In a small planetary gear unit, the planet pins are pressed into a flange in front. This part supports their free ends and carries the unit's rear bearing. Depths run rearward from the flange's posts, where it seats.
- Flange: register 28 mm H6, depth 0 to 1.5; M2 threads 12 mm off the axis at 60, 180 and 300°.
- Pins: 4 mm, 9 mm off the axis at 0, 120 and 240°, reaching depth 2.6. They must not work out rearward.
- Bearing: 30 mm bore, depth 0 to 4. Hold its inner race from behind.
- Rotor: an 8 mm hub turns through the centre; its disc starts at depth 4.8.
- Loads: about 58 N a pin, and 104 N on the bearing.
- Greased, indoors. Quantity: 2,000 a year.

Centring comes from one place only: a 27.99 mm spigot in the flange's register. It is turned in 7075 bar in the same holding as the 29.995 mm bearing journal, so the two run true to each other. Drilling and reaming follow.

The pin holes are 4.02 mm, slightly free, so they back the pins without fighting the spigot. They are 3 mm deep and continue at 3.8 mm. The step lies 0.4 mm behind the pins' ends and traps them.

The journal starts 0.2 mm behind the register's end, so the plate seats on the posts alone. A 32 mm lip, 0.5 mm thick, holds the bearing's inner race. That makes the plate 4.5 mm thick and leaves 0.3 mm to the rotor's disc, so the M2 heads are countersunk just below the surface. The 12 mm bore gives the hub 2 mm all round and leaves 1 mm of metal inside the pin holes.

The part in FreeCAD (millimetres):

```python
"""Carrier plate. Its seating face, depth 0 in the brief, lies at z = -12.8; depth runs toward -z."""

from math import cos, radians, sin
import FreeCAD as App
import Part
from FreeCAD import Vector

FRONT_SEAM = -3
SEAM_BREAK = 0.15
LEAD = 0.3  # lead-in of seats and spigots
SLIP = 0.005  # of a journal in an inner race
RING_SPIGOT = 0.4  # the unit's front bearing (6707) begins this far behind FRONT_SEAM
SCREW_CLEAR = 2.4
CARRIER_SINK = 4.6
HOLE_BREAK = 0.2
TAPPED_ANGLES, DOWEL_ANGLES = (0, 120, 240), (60, 180, 300)
REAM_STOCK = 0.2
OUTPUT_BEARING = (35, 44, 5)  # 6707
CARRIER_BEARING = (30, 37, 4)  # 6706
MODULE = 0.3
SUN_TEETH = 12
PLANET_TEETH = 48
GEAR_W = 4
GEAR_SIDE_GAP = 0.2
PLANET_R = MODULE * (SUN_TEETH + PLANET_TEETH) / 2
PIN_D = 4
PLATE_PIN_HOLE, PLATE_PIN_DEPTH = 4.02, 3  # these holes back the pins but leave the centring to the spigot; they end 0.4 past the pins and trap them
POST_SCREW_R = 12
RIM_BORE, RIM_H, RIM_PLAY = 28, 1.5, 0.01  # the posts end in a rim that takes the plate's spigot and enters the 6706
PLATE_LIP_D, PLATE_LIP_T, PLATE_BORE = 32, 0.5, 12
BEARING_FRONT = FRONT_SEAM - RING_SPIGOT
CAGE_FRONT = BEARING_FRONT - OUTPUT_BEARING[2]
GEAR_FRONT = CAGE_FRONT - GEAR_SIDE_GAP
GEAR_REAR = GEAR_FRONT - GEAR_W
CAGE_REAR = GEAR_REAR - GEAR_SIDE_GAP
RIM_REAR = CAGE_REAR - RIM_H
HOUSING_REAR = CAGE_REAR - CARRIER_BEARING[2]
PLATE_REAR = HOUSING_REAR - PLATE_LIP_T


def polar(radius, angle):
    return radius * cos(radians(angle)), radius * sin(radians(angle))


def circle_of(radius, angles, z=0):
    return [Vector(*polar(radius, angle), z) for angle in angles]


def section(*corners):
    """The half section of a turned piece as points (radius, 0, z), from corners (diameter, z) or (diameter, z, chamfer)."""
    plain = [Vector(corner[0] / 2, 0, corner[1]) for corner in corners]
    points = []
    for k, (corner, at) in enumerate(zip(corners, plain)):
        sides = (plain[k - 1], plain[(k + 1) % len(plain)])
        points += [at + (side - at).normalize() * corner[2] for side in sides] if len(corner) > 2 else [at]
    return points


def upright(points):
    return Part.Face(Part.makePolygon(points + points[:1]))


def counter_sink_hole(radius, sink_radius, depth, at, direction):
    """Cutting tools of a hole with a 90 degree countersink."""
    return [
        Part.makeCylinder(radius, depth, at, direction),
        Part.makeCone(sink_radius, radius, sink_radius - radius, at, direction),
    ]


CARRIER_JOURNAL = CARRIER_BEARING[0] - SLIP
CARRIER_PLATE = section(
    (PLATE_BORE, CAGE_REAR, HOLE_BREAK), (RIM_BORE - RIM_PLAY, CAGE_REAR, LEAD), (RIM_BORE - RIM_PLAY, RIM_REAR - GEAR_SIDE_GAP), (CARRIER_JOURNAL, RIM_REAR - GEAR_SIDE_GAP, LEAD),
    (CARRIER_JOURNAL, HOUSING_REAR), (PLATE_LIP_D, HOUSING_REAR), (PLATE_LIP_D, PLATE_REAR, SEAM_BREAK), (PLATE_BORE, PLATE_REAR, HOLE_BREAK))

UP, DOWN = Vector(0, 0, 1), Vector(0, 0, -1)
THROUGH = CAGE_REAR - PLATE_REAR + 1

plate = upright(CARRIER_PLATE).revolve(Vector(0, 0, 0), UP, 360)
for at in circle_of(PLANET_R, TAPPED_ANGLES, CAGE_REAR):
    for tool in counter_sink_hole(PLATE_PIN_HOLE / 2, PIN_D / 2 + HOLE_BREAK, PLATE_PIN_DEPTH, at, DOWN):
        plate = plate.cut(tool)
    plate = plate.cut(Part.makeCylinder((PIN_D - REAM_STOCK) / 2, THROUGH, at, DOWN))
for at in circle_of(POST_SCREW_R, DOWEL_ANGLES, PLATE_REAR):
    for tool in counter_sink_hole(SCREW_CLEAR / 2, CARRIER_SINK / 2, THROUGH, at, UP):
        plate = plate.cut(tool)

result = plate.removeSplitter()
Part.show(result)
```
